Each driven wheel of a test vehicle is carried by its gearbox's shaft, so whatever holds the gearbox also carries the wheel. Two are needed in all. Datum: the axle, and the gearbox's flange face; "outboard" is toward the wheel. Sizes in mm.

- Gearbox: pilot 40 diameter, 3 long; four M5 threads on a 52 circle, at 45 degrees. Inboard of the flange, its body reaches 32 below the axle.
- Floor: flat, 44 below the axle, 8 thick. M6 screws come up through it at 42 either side of the axle, 10 and 36 inboard of the flange, and reach 8 above it.
- Two 5 mm dowels stand 8 out of the floor, 24 either side of the axle, 23 inboard.
- Side wall: its inner face stands 12 outboard of the flange, so the upright can't be thicker. A 66 hole round the axle leaves room for the shaft and the heads of the gearbox's screws.
- Loads: 220 N upward, 53 outboard of the flange; 20 N m of drive torque about the axle.
- The wheel must stand square to the floor.

Squareness decides the process. The bracket is milled from 6061-T6, with the gearbox's seat, the 40 mm pilot bore and the sole cut in one set-up.

It is an L. The upright is 12 mm thick, with a round head of 36 mm radius whose flanks run down to a foot 110 mm wide. Its weakest section is level with the axle, where the bore leaves about 40 mm of width: 220 x 53 N mm / 950 mm³ = 12 MPa.

The foot reaches 45 mm inboard, under the gearbox, so that the screws get a lever against the wheel's lift. About the foot's inner edge, 21.6 N m puts some 290 N on each of the two outer M6, which is little. The foot is 10 mm thick: it takes the screws' 8 mm and leaves 2 mm below the gearbox.

One dowel fits a round 5.02 mm hole. The other fits a 6 mm slot, because it only has to stop rotation.

CAD program (CadQuery, mm):

```python
"""Gearbox bracket. Origin: on the axle, in the face that the gearbox bears on; z points to the wheel."""

import math
import cadquery as cq

SKIRT = 22  # lower edge of the walls above the ground
FLOOR_T = 8
SCREW_EDGE = 10  # screw lines from the walls' upper and lower edges
SEAM_Z = SKIRT + SCREW_EDGE
BELLY = SEAM_Z - FLOOR_T / 2
DECK = BELLY + FLOOR_T
WHEEL_D = 160
AXLE_Z = WHEEL_D / 2
PILOT_D = 40
GEAR_PCD = 52
BRACKET_T, BRACKET_W, BRACKET_R = 12, 110, 36
FOOT_T, FOOT_L, FOOT_FILLET = 10, 45, 2
FOOT_SCREW_Y, FOOT_SCREW_IN = 42, (10, 36)
DOWEL_Y = 24
DOWEL_IN = 23
DOWEL_SLIP = 5.02
DOWEL_MOUTH = 5.8
DOWEL_SLOT = 6  # the second dowel only clocks the bracket
LEAD_IN = 0.5
SOLE = DECK - AXLE_Z
CLEAR = {3: 3.4, 4: 4.5, 5: 5.5, 6: 6.6, 8: 9}


def bracket_outline():
    """The upright: a round head, with tangent flanks down to the foot."""
    x, y = BRACKET_W / 2, SOLE + FOOT_T + FOOT_FILLET
    turn = math.atan2(y, x) + math.acos(BRACKET_R / math.hypot(x, y))
    tx, ty = BRACKET_R * math.cos(turn), BRACKET_R * math.sin(turn)
    return (
        cq.Workplane("XY")
        .moveTo(-x, SOLE)
        .lineTo(x, SOLE)
        .lineTo(x, y)
        .lineTo(tx, ty)
        .threePointArc((0, BRACKET_R), (-tx, ty))
        .lineTo(-x, y)
        .close()
    )


# The foot's side view, with the fillet up to the upright
foot = (
    cq.Workplane("YZ")
    .moveTo(SOLE, 0)
    .lineTo(SOLE, -FOOT_L)
    .lineTo(SOLE + FOOT_T, -FOOT_L)
    .lineTo(SOLE + FOOT_T, -FOOT_FILLET)
    .tangentArcPoint((FOOT_FILLET, FOOT_FILLET))
    .close()
    .extrude(BRACKET_W / 2, both=True)
)

bracket = bracket_outline().extrude(BRACKET_T).union(foot)

# Pilot and gearbox screws, from the bearing face
gear_pitch = GEAR_PCD / math.sqrt(2)
bracket = (
    bracket.copyWorkplane(cq.Workplane("YX"))
    .pushPoints([(0, 0)])
    .cskHole(PILOT_D, PILOT_D + 2 * LEAD_IN, 90)
    .rarray(gear_pitch, gear_pitch, 2, 2)
    .hole(CLEAR[5])
)

# Foot screws and dowels, from the sole
bracket = (
    bracket.copyWorkplane(cq.Workplane("XZ", origin=(0, SOLE, 0)))
    .pushPoints([(s * FOOT_SCREW_Y, -i) for s in (-1, 1) for i in FOOT_SCREW_IN])
    .hole(6, FOOT_T)
    .pushPoints([(-DOWEL_Y, -DOWEL_IN)])
    .cskHole(DOWEL_SLIP, DOWEL_MOUTH, 90, FOOT_T)
    .pushPoints([(DOWEL_Y, -DOWEL_IN)])
    .slot2D(DOWEL_SLOT, DOWEL_SLIP)
    .cutBlind(-FOOT_T)
)
slot_mouth = cq.selectors.BoxSelector(
    (DOWEL_Y - DOWEL_SLOT, SOLE - 1, -DOWEL_IN - DOWEL_SLOT),
    (DOWEL_Y + DOWEL_SLOT, SOLE + 1, -DOWEL_IN + DOWEL_SLOT),
)
bracket = bracket.edges(slot_mouth).chamfer((DOWEL_MOUTH - DOWEL_SLIP) / 2)

result = bracket
```
